Cover the outer side of the left lower leg on a powered walking trainer; 20 a year. The datum is the knee axis, with depth measured outward from the inner face of the thigh's bar.

Inside are a drive up to 116 mm across, and a circuit board of 76 × 84 mm that ends 62.6 mm out. The thigh's bar, 44 wide and 14 thick, enters from above and swings 120° to the rear. A second bar of that section leaves 245 mm below the axis, at the same depth. The thigh's cover ends 80 mm above the axis when set shortest.

A lid closes the patient's side at −22 mm, with four M3 screws: 50 mm either side at 62 down, and 41 either side at 219 down. From the front, a hand must reach a screw and a pin that travel between 101 and 219 mm down, 22 mm out. A bezel 14 mm wide and 137 mm long snaps into the cover there, and comes out before the cover does. A 78 mm cap, 1.5 thick, closes the knee's outer face. It must come off with the leg straight, the pin pressed in and the bars in place.

Twenty handed covers a year don't pay for a mould, so the shell is laser-sintered PA12 with a 2.5 mm wall, painted.

The head has a 66 mm radius: it clears the drive, and stays 14 mm from the thigh's cover. With the knee bent 120°, the body just below the head comes within 2.8 mm of that cover, whose rear corner is cut away for it. Below, the body narrows to 96 mm. The outer face lies 78 mm out and has an 11 mm bevel.

A 21 mm wide slot round the head lets the 14 mm bar swing, and reaches 144° to the rear, which includes half the bar's width. A closed slot would trap the bar. Over the upper half of the head the seam therefore moves out to the bar's mid-plane, so the shell lifts straight off past the bar when the leg is straight. The lower bar's opening is also open to the seam.

In front, a slot 14.2 mm wide, from 94 to 231 mm down, covers the travel of screw and pin. Four bosses take M3 inserts, and a 1.5 mm rebate takes the cap flush.

With the lower screws 219 mm down, as the brief has them, the cover would not come off at the two longest settings of the lower leg. The 5 mm pin then stands 214 or 219 mm down and, even pressed in, reaches 46 mm forward, so the lower front boss, 11.6 mm across, would strike it after a lift of 25.5 mm. Both lower screws therefore stand 230 mm down, where the boss passes the pin by 3.2 mm. The lid's designer is asked to move the lid's two lower bosses and holes down by the same 11 mm. At the longest setting the front wall clears the pin by only 0.1 mm, so the loose cover is drawn 1 mm forward as it lifts; the lower bar's opening leaves 1.5 mm for that.

The model, in CadQuery:

```python
"""Left shank shell."""

import math
import cadquery as cq

BAR_W = 44
BAR_T = 14
GUIDE_X = 23
INDEX_Z = 22
SHELL_R, SHELL_IN, SHELL_OUT, SHELL_WALL, SHELL_BEVEL, SEAM_Z = 66, -32, 78, 2.5, 11, -22
SHELL_WAIST, SHELL_END, SHANK_SHELL = (52, 95), 48, 245
SLOT_Z = (-3, 18)
KNEE_SLOT = (-144, 92)
WINDOW_W = 14
SHANK_WINDOW = (94, 231)
HEAD_CAP_D, HEAD_CAP_T = 78, 1.5
SIDES = (1, -1)


def polar(r, angle):
    return r * math.cos(math.radians(angle)), r * math.sin(math.radians(angle))


def sector(r, start, end):
    """The corners of a fan about the origin that reaches past r, between two angles from +Y toward +X."""
    return [(0, 0), *[polar(1.5 * r, 90 - start - (end - start) * k / 4) for k in range(5)]]


SOLE_LANE = GUIDE_X - 9.5


def shell_screws(long):
    low = 15  # the shank's lower front boss passes below the index pin as the shell lifts off
    return [(s * x, y) for x, y in ((50, -62), (41, low - long)) for s in SIDES]


def shell_body(long, inset=0.0):
    """A round head that runs out into a slimmer body, bevelled on its outer side; with inset, the room inside."""
    neck = polar(SHELL_R - inset, -9)
    waist = (SHELL_WAIST[0] - inset, -SHELL_WAIST[1])
    end = (SHELL_END - inset, inset - long)
    body = (
        cq.Workplane("XY", origin=(0, 0, SHELL_IN + inset))
        .moveTo(-neck[0], neck[1])
        .lineTo(-waist[0], waist[1])
        .lineTo(-end[0], end[1])
        .lineTo(*end)
        .lineTo(*waist)
        .lineTo(*neck)
        .tangentArcPoint((-neck[0], neck[1]), relative=False)
        .close()
        .extrude(SHELL_OUT - SHELL_IN - 2 * inset)
    )
    body = body.edges("|Z").filter(lambda e: abs(e.Center().y - waist[1]) < 0.1).fillet(300)
    body = body.faces(">Z").edges("not <Y").chamfer(SHELL_BEVEL - 0.6 * inset)
    if not inset:
        body = body.edges().filter(
            lambda e: e.Center().z > SHELL_OUT - SHELL_BEVEL - 0.1 and e.BoundingBox().ymax > 1 - long
        ).fillet(7)
        body = body.edges().filter(
            lambda e: e.BoundingBox().ymax < 1 - long or e.Center().z < SHELL_IN + 0.1
        ).fillet(4)
    return body


def outer_shell(long, slot, window):
    """The deep outer shell."""
    upright = (True, True, False)
    shell = shell_body(long).cut(shell_body(long, SHELL_WALL))
    shell = shell.cut(
        cq.Workplane("XY", origin=(0, 0, SLOT_Z[0]))
        .polyline(sector(2 * SHELL_R, *slot))
        .close()
        .extrude(SLOT_Z[1] - SLOT_Z[0])
    )
    # the bar comes out here; the notch beside it passes a lead in the thigh's cover only, and stays empty here
    shell = shell.cut(
        cq.Workplane("XY", origin=(0, -long, SEAM_Z)).box(BAR_W + 3, 20, BAR_T + 1.5 - SEAM_Z, centered=upright)
    )
    shell = shell.cut(
        cq.Workplane("XY", origin=(SOLE_LANE, -long, SEAM_Z)).box(12, 12, 54 - SEAM_Z, centered=upright)
    )

    inner_side = (
        cq.Workplane("XY", origin=(0, 0, SEAM_Z - 20))
        .box(4 * SHELL_R, 3 * long, 20, centered=upright)
        .union(
            cq.Workplane("XY", origin=(0, 0, SEAM_Z))
            .box(4 * SHELL_R, 2 * SHELL_R, BAR_T / 2 - SEAM_Z, centered=(True, False, False))
        )
    )
    shell = shell.cut(inner_side.translate((0, -0.3, 0)))

    screws = cq.Workplane("XY", origin=(0, 0, SEAM_Z)).pushPoints(shell_screws(long))
    shell = shell.union(screws.circle(5.8).extrude(16))
    inserts = cq.Workplane("XY", origin=(0, 0, SEAM_Z)).pushPoints(shell_screws(long))
    shell = shell.cut(inserts.circle(4 / 2).extrude(8))  # M3 heat-set inserts

    shell = shell.cut(
        cq.Workplane("YZ")
        .center(-sum(window) / 2, INDEX_Z)
        .slot2D(window[1] - window[0] + 0.2, WINDOW_W + 0.2)
        .extrude(SHELL_R)
    )
    head = cq.Workplane("XY", origin=(0, 0, SHELL_OUT))
    shell = shell.cut(head.circle((HEAD_CAP_D + 0.6) / 2).extrude(-HEAD_CAP_T))
    head = cq.Workplane("XY", origin=(0, 0, SHELL_OUT))
    return shell.cut(head.circle((HEAD_CAP_D - 14) / 2).extrude(-SHELL_WALL))


def make_right_shank_shell():
    return outer_shell(SHANK_SHELL, KNEE_SLOT, SHANK_WINDOW)


result = make_right_shank_shell().mirror("YZ")
```
